- Closes the lower end of a sliding stainless tube, guides it inside a fixed post, and stops it from being pulled out of the top.
- Tube: 19 outside, 15 bore. A 4 mm spring pin, 18 long, crosses it 9 above its end.
- Post: 22 bore, steel, unlubricated.
- Stop: a fixed sleeve around the tube, with a bore of 19.6, whose lower face the part meets from below.
- A cable of 2.5 mm runs down through the tube and must pass freely.
- Worst load: 380 N, when somebody lifts the whole 38 kg trainer by its pad with the locks open and one stop meets first.
- 40 a year, used indoors.

The foot rubs on bare steel and must stay quiet and dry, so it is turned from acetal rod.

Its collar is 21.4 in diameter and 10 long. That leaves 0.6 of play in the post, and a ledge outside the sleeve's 19.6 bore to stop on. The ledge has 58 mm², so 380 N presses it with 6.5 MPa.

A spigot of 14.8, 18 long, goes up into the tube. The pin crosses it at half its length. With an 11 mm cable bore, the spigot's two walls give the pin 4 x 3.8 = 15 mm², or 25 MPa at the worst load, well under what acetal bears.

Chamfers of 1 mm lead the spigot into the tube and the collar down the post.

CAD program (CadQuery, mm):

```python
"""Post foot. Guides the inner post's lower end and stops it from being pulled out."""

import cadquery as cq

LEAD_IN = 0.5
INNER_D = 19
INNER_WALL = 2
FOOT_BORE = 11
INNER_BORE = INNER_D - 2 * INNER_WALL
FOOT_D, FOOT_LEN, FOOT_SPIGOT, FOOT_PIN, FOOT_PIN_Z = 21.4, 10, 18, 4, 9


def foot_blank():
    return (
        cq.Workplane("XY", origin=(0, 0, -FOOT_LEN))
        .circle(FOOT_D / 2)
        .extrude(FOOT_LEN)
        .faces(">Z")
        .workplane()
        .circle((INNER_BORE - 0.2) / 2)
        .extrude(FOOT_SPIGOT)
        .faces("<Z or >Z")
        .edges()
        .chamfer(2 * LEAD_IN)
        .faces(">Z")
        .workplane()
        .hole(FOOT_BORE)
    )


pin = (
    cq.Workplane("XZ", origin=(0, 0, FOOT_PIN_Z))
    .circle(FOOT_PIN / 2)
    .extrude(INNER_D, both=True)
)

result = foot_blank().cut(pin)
```
